We need a removable strip that holds one edge of a door's glass pane, four to a pane, in a cabinet for moisture-sensitive electronics. Heights count from the inner face of the door's skin, other distances from the window's centre.

- Pane: 408 mm square, its inner face 7 mm up. Foam tape 8 mm wide and 3 mm thick runs along its edge and should be squeezed to 2 mm.
- Seat: a steel bar along each side, its top 9 mm up, from 206 to 218 mm out. Its foot runs on outward, 1 mm thick.
- Screws: 3.5 mm tapping, in the bar's holes 211 mm out and 170 mm either side of the middle.
- The window's edge is 195 mm out. The strip shouldn't show through it.
- The strip must lift out past a gasket 233 mm above and below the centre.
- Rubber blocks carry the pane's 2.1 kg. The strip holds it as the door swings.
- Yearly need: 7,200.

An angle folded from 1 mm DC01 does this once a third screw holds its middle: laser cut, one bend, powder coated. The flat leg is 24 mm wide, from 196 to 220 mm out. It rests on the bar and reaches over the full width of the tape, which at the screws is left with the 2 mm between pane and strip. Its inner edge stays 1 mm behind the window's edge, so it is hidden from straight in front.

The screws are 340 mm apart, and a flat 1 mm strip would bow between them under the foam's push. The second leg, 7.5 mm deep, stiffens it, but not enough. Even a soft closed-cell foam, squeezed by a third, pushes with some 20 kPa, or 0.16 N per mm of strip. With a second moment of 97 mm⁴ the angle would bow by 5 x 0.16 x 340⁴ / (384 x 210,000 x 97) = 1.4 mm, and twist would lift its inner edge by about 1 mm more. The foam eases as the strip lifts, so midway the tape is squeezed only to about 2.7 mm, not 2 mm. Before the strip is made it needs a third slot in the middle, 211 mm out, and the bar a 2.7 mm hole under it for a third screw. With 170 mm between screws the lift falls to about 0.2 mm. That leg hangs outside the bar with 1 mm to spare and ends 1.5 mm above its foot, so it can't hold the strip off its seat.

Each strip is 415.5 mm long and set off-centre. One end runs past the next strip, and the other stops 0.5 mm short of its neighbour. Four identical strips close the frame without mitres. The screw holes are 10 x 4 mm slots, so the strips can be shifted lengthwise to even out those gaps.

The part in CadQuery (millimetres):

```python
"""Retaining strip. Each strip runs past the end of the next one."""

import cadquery as cq

T = 1
BEND_R, RELIEF = 0.8 * T, 2.5 * T  # inside radius; height at which the second leg ends
PANE = 408
PANE_T = 5
TAPE_W = 8
TAPE_SET = 2
BAR_H, BAR_WEB, BAR_SCREWS, BAR_SCREW_Y = PANE_T + 2 * TAPE_SET, PANE / 2 + 14, (-170, 170), PANE / 2 + 7

inner, outer = PANE / 2 - TAPE_W, BAR_WEB + 2 * T
top = BAR_H + T

strip = (
    cq.Workplane("YZ", origin=(0.5 - inner, 0, 0))
    .moveTo(outer, RELIEF)
    .lineTo(outer, top - BEND_R - T)
    .tangentArcPoint((outer - BEND_R - T, top), relative=False)
    .lineTo(inner, top)
    .lineTo(inner, BAR_H)
    .lineTo(outer - T - BEND_R, BAR_H)
    .tangentArcPoint((outer - T, BAR_H - BEND_R), relative=False)
    .lineTo(outer - T, RELIEF)
    .close()
    .extrude(inner + outer - 0.5)
)

slots = (
    cq.Workplane("XY", origin=(0, 0, BAR_H))
    .pushPoints([(x, BAR_SCREW_Y) for x in BAR_SCREWS])
    .slot2D(10, 4)
    .extrude(T)
)

result = strip.cut(slots)
```
